We need the rear leg of a griddle cart, 40,000 a year, the same piece left and right. It carries the firebox and stands on a swivel caster.

Heights are from the floor, other sizes from the leg's axis.
- The caster's mounting plate has its top at 103. An M10 nut, 17 across flats and 8 high, sits on it at the axis, inside the leg.
- A foot rail butts against the front face, from 103 to 128.
- The body panels bolt to the outer side at 658 and 768, in M6 flat-head rivet nuts that need a 9 mm finished hole.
- The firebox sheet begins at 790, and a 1 mm cap closes the leg's top.
- Room: 26.5 to either side, 14.5 to the rear.

Worst load is 660 N, with the wheel's axle 26 mm off the axis in any direction. It lives outdoors.

The load is small, so stock tube does: 50 × 25 × 1.2 mm mild steel, sawn square, drilled and powder coated after welding. The caster's offset gives 660 N × 26 mm = 17 N·m. On the weak axis, with a section modulus of about 1,500 mm³, that is 11 MPa; direct load adds 4 MPa.

The 25 mm depth leaves 22.6 mm inside, which clears the M10 nut's corners. The 50 mm width leaves 1.5 mm on each side for the flanges of the rivet nuts.

The leg is 683 mm long, so it ends at 786 mm and its cap stays 3 mm under the firebox sheet. Two 9.2 mm holes in one narrow face take the rivet nuts; the extra 0.2 mm is for the powder. They go through one wall only, and vent the tube while its ends are welded shut. With the holes on the centre line of that face, the leg turns half round to serve the other side.

The model, in OpenSCAD:

```openscad
// Rear leg. Its foot is at z = 0, 103 mm above the floor.

$fn = 96;

NUT_HOLE = 9;  // M6
COATED_HOLE = NUT_HOLE + 0.2;  // for rivet nuts in powder-coated pieces, with room for the coat
LEG_W = 50;
LEG_D = 25;
LEG_WALL = 1.2;
LEG_R = 2;
CASTER_H = 100;
CASTER_PLATE_T = 3;
FOOT_Z = CASTER_H + CASTER_PLATE_T;
LEG_TOP = 786;
FRONT_BOLT_Z = [658, 768];

module rounded_rect(w, d, r) {
    offset(r = r)
        square([w - 2 * r, d - 2 * r], center = true);
}

module tube(length) {
    linear_extrude(height = length)
        difference() {
            rounded_rect(LEG_W, LEG_D, LEG_R);
            rounded_rect(LEG_W - 2 * LEG_WALL, LEG_D - 2 * LEG_WALL, LEG_R - LEG_WALL);
        }
}

REAR_LEG_HOLES = [for (z = FRONT_BOLT_Z) z - FOOT_Z];

module holes() {
    for (z = REAR_LEG_HOLES)
        translate([LEG_W / 2, 0, z])
            rotate([0, 90, 0])
                cylinder(h = 10, d = COATED_HOLE, center = true);
}

module leg() {
    difference() {
        tube(LEG_TOP - FOOT_Z);
        holes();
    }
}

leg();
```
